Battery cells swell as they age. At each end of a row, something stiff must spread the clamp force over the last cell and pass the cells' push to four rods.

Take the datum at mid-width, on the rail surface where this part stands.

- Cell face: 173.9 mm wide, from 3 to 207.6 mm up, with a thin liner between.
- Rods: M5, at x = ±93.5, 30 and 188 mm up. Their nuts press through a 3 mm sheet that lies against the outer face.
- Push: 4.5 kN when new, up to 15 kN when aged, evenly spread. No permanent bending is allowed.
- The 3 mm sheet has cable openings with rubber edging. Within 36 mm of the middle, this edging fills the space below 13 mm and above 194 mm.
- Rail uprights stand at x = ±102.
- Dry indoor use. 800 are needed a year.

Bending between the rods decides the thickness. At 15 kN the moment in the middle is 7,500 x (93.5 - 43.5) = 375,000 N mm. The notches for the edging leave 179 mm of height there. At 8 mm thick that gives about 196 MPa, against 355 MPa for S355. At 6 mm it would be about 349 MPa.

The plate is a flat laser-cut blank, tumbled and powder coated. It needs no bends, because the sheet outside it does the joining.

The body is 174 mm wide, to back the cell's full width. Only at the notches does some of the cell's face stay bare, 11 mm at the bottom and 14.6 mm at the top. Four forks reach out to x = ±96 and take the rods in open slots 6 mm wide, so steel lies behind each nut. Each fork widens from 20 mm at its tip to 38 mm at its root.

The notches have 20 mm corner radii, since stress gathers there. I estimate 275 MPa at these corners and 250 MPa at the forks, both to be tested.

The model, in FreeCAD:

```python
"""Pressure plate. Stands on the rails; its four forks take the rods and back their nuts.
Drawn lying flat: y is the height above the rail surface, z the thickness. ROD_Z counts from the rails' underside, RAIL_T lower"""

import FreeCAD as App
import Part
from FreeCAD import Vector

PRESS_T, PRESS_W, PRESS_H, PRESS_R = 8, 174, 226, 3
PRESS_NOTCH_Z, PRESS_NOTCH_R = (14, 193), 20
FORK_REACH, FORK_TIP, FORK_SLOT = 9, 20, 6
RAIL_T = 2
NOTCH_W = 104
ROD_X = 93.5
ROD_Z = (32, 190)


def rounded_plate(width, radius, y):
    box = Part.makeBox(width, PRESS_H, PRESS_T, Vector(-width / 2, y, 0))
    corners = [e for e in box.Edges if abs(e.BoundBox.ZLength - PRESS_T) < 0.01]
    return box.makeFillet(radius, corners)


side, tip = PRESS_W / 2, FORK_TIP / 2

points = [
    Vector(side, -tip - FORK_REACH, 0),
    Vector(side + FORK_REACH, -tip, 0),
    Vector(side + FORK_REACH, tip, 0),
    Vector(side, tip + FORK_REACH, 0),
]
fork = Part.Face(Part.makePolygon(points + points[:1])).extrude(Vector(0, 0, PRESS_T))
fork = fork.cut(Part.makeCylinder(FORK_SLOT / 2, PRESS_T, Vector(ROD_X, 0, 0)))
fork = fork.cut(Part.makeBox(FORK_REACH, FORK_SLOT, PRESS_T, Vector(ROD_X, -FORK_SLOT / 2, 0)))
pair = (fork, fork.mirror(Vector(0, 0, 0), Vector(1, 0, 0)))

forks = [f.translated(Vector(0, z - RAIL_T, 0)) for z in ROD_Z for f in pair]

plate = rounded_plate(PRESS_W, PRESS_R, 0).multiFuse(forks)
for y in (PRESS_NOTCH_Z[0] - PRESS_H, PRESS_NOTCH_Z[1]):
    plate = plate.cut(rounded_plate(NOTCH_W, PRESS_NOTCH_R, y))

result = plate.removeSplitter()
Part.show(result)
```
